- 40,000 a year, for the room side of a cabinet filter fan. It lets in 50 m³/h, sheds splashes and keeps the filter in place.
- Datum: its own front face, depths inward; positions from the centre.
- Housing flange: 125.5 mm square, front at depth 1.5, with three drains 18 wide and 0.6 deep at 40 mm pitch in its lower edge.
- Housing mouth: 112.8 square, closing 0.5° a side. Catches 5 wide and 0.8 high on both sides at ±46, depth 10.35 to 13.35. Pads 9 wide and 0.7 high at ±36, from depth 8.4. Troughs 15.5 wide at ±19.5, top and bottom, start at depth 4 with a 2.4 mm bevel and reach in to 50. A 1.4 mm rib stands on the lower wall, 6.5 off centre, from depth 4.
- Mat: 12 mm thick, back at depth 25; hold edge and middle.
- Cabinet wall at depth 4.9.
- Comes off by hand, under 40 N, without tools.
- V-0 plastic.

The grille must pass air, turn water away and snap off by hand, so it is one ABS V0 injection moulding with its springs moulded in.

Eleven slats at 10.25 mm pitch slope at 45° and leave 5.7 mm gaps. They do not overlap along the pull, so the mould halves meet between them; a 1 mm straight slit remains.

A 112.3 mm skirt plugs into the mouth with 0.25 mm a side. It ends at depth 15 and squeezes the mat's top and side edges by 2 mm; three stays at depth 14 hold the middle. Gaps in the skirt free four arms, 10 mm wide, whose 6 mm windows snap over the catches.

The skirt is open over the lower wall so that water can fall through. That opening also clears the housing's rib, which blocks the grille when it is upside down. Slots 0.6 mm deep in the plate complete the drains through the rim. The rim ends at 4.6 mm, clear of the wall.

The model, in CadQuery:

```python
"""Grille."""

import math
import cadquery as cq

DRAFT, RIB_DRAFT, SHUT_OFF = 0.5, 1, 3  # walls that nest; ribs and rims; steel on steel
PLAY = 0.25  # a side between mouldings, and round the fan
INNER_R = 1
ROOT_R = 0.5
SLIT = 1
FRONT, FRONT_R, EDGE_R = 130, 3, 1.5
PLATE, RIM, RIM_Z = 1.5, 1.5, 4
RIM_LIP, RIM_LIP_L, RIM_LIP_AT = 0.6, 80, 9  # the rim stands higher along the sides
FIELD, FIELD_CORNER = 109.5, 6.5
GUSSET, GUSSET_SUNK = 19.5, 1  # sunk plates in the field's corners
SLATS, SLAT_PITCH, SLAT_NOSE = 11, 10.25, 1.2  # they slope at 45 degrees; the lowest is the sill
SLAT_DEPTH, SLAT_LIP = 8, 1
SKIRT_Z, SKIRT_LEAD, SKIRT_LEAD_ANGLE = 15, 0.6, 30  # the skirt presses the mat's edge on the floor
STAYS, STAY_PITCH, STAY_T, STAY_Z = 3, 32, 1.5, 14  # ribs behind the slats hold the mat on the grid
GUTTER_W = 100  # the skirt is open below, so water drops on the tray's wall, which falls outward
DRAINS, DRAIN_PITCH, DRAIN_W, DRAIN_DEPTH = 3, 40, 18, 0.6  # sunk so deep in both the plate and the flange
ARM_AT, ARM_W, ARM_GAP = 46, 10, 3  # four spring arms in the skirt
EYELET_W, EYELET_Z, EYELET_L = 6, 13, 8  # their windows for the housing's catches
CUT_OUT = 116
TRAY = CUT_OUT - 0.4
TRAY_WALL = 1.4
CLIP_AT = 19.5
CLIP_W = 11
CLIP_ROOT_Z = 31.5
LUG_W = 23
STEP_Z = 6.5
TOE = 0.5  # lies inside the cut-out and keeps the clip from splaying
TROUGH_FLOOR, TROUGH_CHAMFER, TROUGH_WALL = 51, 1.8, 1  # the clips give way into closed troughs, so the tray holds water
SOCKET_Z = 9.4
BARB_AT = 36
BARB_W = 6
MOUTH = TRAY - 2 * TRAY_WALL
SKIRT, GUSSET_Z = MOUTH - 2 * PLAY, GUSSET_SUNK + PLATE
TROUGH_Z = STEP_Z - TOE - SLIT
TROUGH_W = CLIP_W + 2.5 * SLIT
SOCKET_W, PAD_Z = BARB_W + SLIT, SOCKET_Z - TROUGH_WALL


def lean(depth, angle=DRAFT):
    return depth * math.tan(math.radians(angle))


def span(x0, x1, z0, z1):
    return [(x0, z0), (x1, z0), (x1, z1), (x0, z1)]


def trapezoid(width, height, draft, x=0, z=0):
    """The corners of a trapezoid that stands on (x, z), of this width at its wider end; it narrows upward, or downward if the draft is negative."""
    slant = lean(height, draft)
    foot, top = width / 2 + min(slant, 0), width / 2 - max(slant, 0)
    return [(x - foot, z), (x + foot, z), (x + top, z + height), (x - top, z + height)]


def prisms(plane, start, end, *profiles):
    """Prisms of separate profiles, from start to end along the plane's normal."""
    sketch = cq.Workplane(plane).workplane(offset=start)
    for profile in profiles:
        sketch = sketch.polyline(profile).close()
    return sketch.extrude(end - start)


def on_sides(body):
    """The body and its mirror images in all four quarters."""
    return body.mirror("YZ", union=True).mirror("XZ", union=True)


def block(width, height, radius, z0, z1, draft=DRAFT, edge=0):
    """A block with round corners, of this size at z0, that narrows toward z1 and may be rounded off there."""
    outline = cq.Sketch().rect(width, height).vertices().fillet(radius)
    body = cq.Workplane("XY").placeSketch(outline).extrude(abs(z1 - z0), taper=draft)
    if edge:
        body = body.faces(">Z").edges().fillet(edge)
    if z1 < z0:
        body = body.rotate((0, 0, 0), (1, 0, 0), 180)
    return body.translate((0, 0, z0))


def square(size, *words, **named):
    return block(size, size, *words, **named)


def diamond(corner, depth):
    """A square on its point that cuts `corner` off the corners of the louvre field."""
    body = square((FIELD - corner) * math.sqrt(2), INNER_R, 0, depth, SHUT_OFF)
    return body.rotate((0, 0, 0), (0, 0, 1), 45)


def grooves(*profile):
    """A prism of a (y, z) profile across the field, at each slat."""
    feet = [k * SLAT_PITCH - FIELD / 2 for k in range(SLATS)]
    return prisms("YZ", -FRONT / 2, FRONT / 2, *[[(foot + y, z) for y, z in profile] for foot in feet])


def louvre_mouths():
    """The room in front of the slats, shallow over the corner plates."""
    height = SLAT_PITCH - SLAT_NOSE
    return (
        diamond(GUSSET, SLAT_DEPTH)
        .union(diamond(FIELD_CORNER, GUSSET_SUNK))
        .intersect(square(FIELD, INNER_R, 0, SLAT_DEPTH))
        .intersect(grooves((0, 0), (SLAT_DEPTH, SLAT_DEPTH), (height, SLAT_LIP), (height, 0)))
    )


def troughs(grow, top):
    """The room into which the wall clips give way, grown by a wall; its nose is bevelled to pass under the sill."""
    front, floor, bevel = TROUGH_Z - grow, TROUGH_FLOOR - grow, TROUGH_CHAMFER + grow * (2 - math.sqrt(2))
    outline = [(top, front), (floor + bevel, front), (floor - SLIT, front + bevel + SLIT), (floor - SLIT, CLIP_ROOT_Z), (top, CLIP_ROOT_Z)]
    y0, y1 = floor - lean(CLIP_ROOT_Z - TROUGH_Z), FRONT / 2
    room = (
        block(TROUGH_W + 2 * grow, y1 - y0, INNER_R + grow, CLIP_ROOT_Z, PLATE)
        .translate((CLIP_AT, (y0 + y1) / 2, 0))
        .intersect(prisms("YZ", CLIP_AT - LUG_W / 2, CLIP_AT + LUG_W / 2, outline))
    )
    return on_sides(room)


def grille_drain():
    """Down behind the plate and out through the rim."""
    sill, rim, sunk = -FIELD / 2, RIM - FRONT / 2, PLATE - DRAIN_DEPTH
    profile = [(sill, PLATE), (sill - DRAIN_DEPTH, sunk), (rim, sunk), (rim - RIM_Z + sunk, RIM_Z), (sill, RIM_Z)]
    return prisms("YZ", -DRAIN_W / 2, DRAIN_W / 2, profile)


louvres, heel = diamond(GUSSET, SLAT_DEPTH), SLAT_DEPTH - SLAT_LIP - SLAT_NOSE
lead_z = SKIRT_Z - SKIRT_LEAD

# behind slats and corner plates
room = (
    square(FRONT, INNER_R, GUSSET_Z, SKIRT_Z)
    .cut(louvres)
    .union(louvres.intersect(grooves((-SLAT_NOSE, SLAT_LIP), (SLAT_DEPTH - SLAT_PITCH, SLAT_DEPTH), (heel, SLAT_DEPTH))))
    .intersect(square(FIELD + 2 * lean(SKIRT_Z), ROOT_R, SKIRT_Z, 0))
)
# stays
stays = [trapezoid(STAY_T, STAY_Z, DRAFT, (k - (STAYS - 1) / 2) * STAY_PITCH) for k in range(STAYS)]
room = room.cut(prisms("XZ", -FRONT / 2, FRONT / 2, *stays))

grille = square(FRONT, FRONT_R, RIM_Z, 0, RIB_DRAFT, EDGE_R).cut(
    square(FRONT - 2 * RIM, FRONT_R - RIM, RIM_Z, PLATE, RIB_DRAFT, ROOT_R)
)
# lips
lips = (
    cq.Workplane("XY", origin=(0, RIM_LIP_AT, RIM_Z))
    .rarray(FRONT - RIM, 1, 2, 1)
    .rect(RIM, RIM_LIP_L)
    .extrude(RIM_LIP, taper=SHUT_OFF)
)
grille = (
    grille.union(lips)
    .union(square(SKIRT, INNER_R, PLATE, lead_z))
    .union(square(SKIRT - 2 * lean(lead_z - PLATE), INNER_R - lean(lead_z - PLATE), lead_z, SKIRT_Z, SKIRT_LEAD_ANGLE))
    .cut(room)
    .cut(louvre_mouths())
    .cut(troughs(TROUGH_WALL + PLAY, TRAY / 2))
)
# the skirt's opening over the gutter
gutter_at = FIELD / 2 - PLAY
grille = grille.cut(
    prisms("XZ", gutter_at, gutter_at + (TRAY - FIELD) / 2, trapezoid(GUTTER_W, SKIRT_Z, -RIB_DRAFT, z=PLATE))
)
for k in range(DRAINS):
    grille = grille.cut(grille_drain().translate(((k - (DRAINS - 1) / 2) * DRAIN_PITCH, 0, 0)))
# gaps that free the spring arms and pass the housing's pads
arm_gaps = [
    trapezoid(ARM_GAP, SKIRT_Z, -RIB_DRAFT, ARM_AT + side * (ARM_W + ARM_GAP) / 2, GUSSET_Z) for side in (-1, 1)
]
pad_gap = trapezoid(SOCKET_W + 2 * (TROUGH_WALL + PLAY), SKIRT_Z, -RIB_DRAFT, BARB_AT, PAD_Z - PLAY)
gaps = prisms("YZ", SKIRT / 2 - PLATE, SKIRT / 2 + PLATE, *arm_gaps).union(
    prisms("YZ", SKIRT / 2 - PLATE, SKIRT / 2 + PLATE, pad_gap)
)
grille = grille.cut(on_sides(gaps))
eyelet = prisms(
    "XZ", ARM_AT - EYELET_W / 2, ARM_AT + EYELET_W / 2, span(FIELD / 2, MOUTH / 2, EYELET_Z - EYELET_L, EYELET_Z)
)
grille = grille.cut(on_sides(eyelet))

result = grille
```
